For the sound right hand of a rehabilitation set, 20,000 a year, a thin companion glove is needed, and this part covers the back and both sides of the hand. With the datum in the middle of the cuff edge and y toward the fingers, it is sewn to a flat suede palm 73 mm wide and 98 mm long, with 4 mm seams along both sides, and to four finger stalls across the far end; the thumb leaves on the -x side through an opening from y = 13 to 51 mm that the palm shares as far in as x = -26, and into which a gusset and the thumb's stall, both of stretch knit, are sewn. It has to fit hands up to 210 mm round without a fastener.

The suede palm does not give, so this piece must supply all the stretch. I use a 1 mm microfibre knit with elastane. A laser cuts it hot, which seals the edges against running, and it is then folded round the hand's sides.

Folded flat, it is 86 mm wide, 13 mm high and 98 mm long, to match the palm. The underside stays open by 65 mm, so each edge laps the 73 mm suede by 4 mm for the seam.

The knit measures about 111 mm between the seams. On a 210 mm hand it must cover 210 - 73 = 137 mm, a stretch of 23%, which is comfortable and needs no strap.

The thumb's opening is cut in from the side to x = -26 over 38 mm, in line with the one in the palm.

The model, in FreeCAD:

```python
"""Mirror back. Reaches round both sides of the hand to the palm, but for the thumb's opening."""

import FreeCAD as App
import Part
from FreeCAD import Vector

MIRROR_W, MIRROR_L, MIRROR_H, LINING = 86, 98, 13, 1
SUEDE_LAP = 4
SUEDE_W = MIRROR_W - MIRROR_H
THUMB_X, THUMB_Y, THUMB_HOLE_L = -26, 32, 38  # the thumb leaves at the glove's side, by an opening about 155 round through palm and back


def brick(x0, x1, y0, y1, z0, z1):
    return Part.makeBox(x1 - x0, y1 - y0, z1 - z0, Vector(x0, y0, z0))


def slot(wide, high, long):
    r = high / 2
    x = wide / 2 - r
    wire = Part.Wire([
        Part.LineSegment(Vector(-x, 0, -r), Vector(x, 0, -r)).toShape(),
        Part.Arc(Vector(x, 0, -r), Vector(x + r, 0, 0), Vector(x, 0, r)).toShape(),
        Part.LineSegment(Vector(x, 0, r), Vector(-x, 0, r)).toShape(),
        Part.Arc(Vector(-x, 0, r), Vector(-x - r, 0, 0), Vector(-x, 0, -r)).toShape(),
    ])
    return Part.Face(wire).extrude(Vector(0, long, 0))


FAR = 100


def make_stall(wide, high, long, gap):
    stall = slot(wide, high, long).cut(slot(wide - 2 * LINING, high - 2 * LINING, long))
    return stall.cut(brick(-gap / 2, gap / 2, 0, long, -high, 0))


part = make_stall(MIRROR_W, MIRROR_H, MIRROR_L, SUEDE_W - 2 * SUEDE_LAP)
part = part.cut(brick(-FAR, THUMB_X, THUMB_Y - THUMB_HOLE_L / 2, THUMB_Y + THUMB_HOLE_L / 2, -FAR, FAR))

result = part
Part.show(result)
```
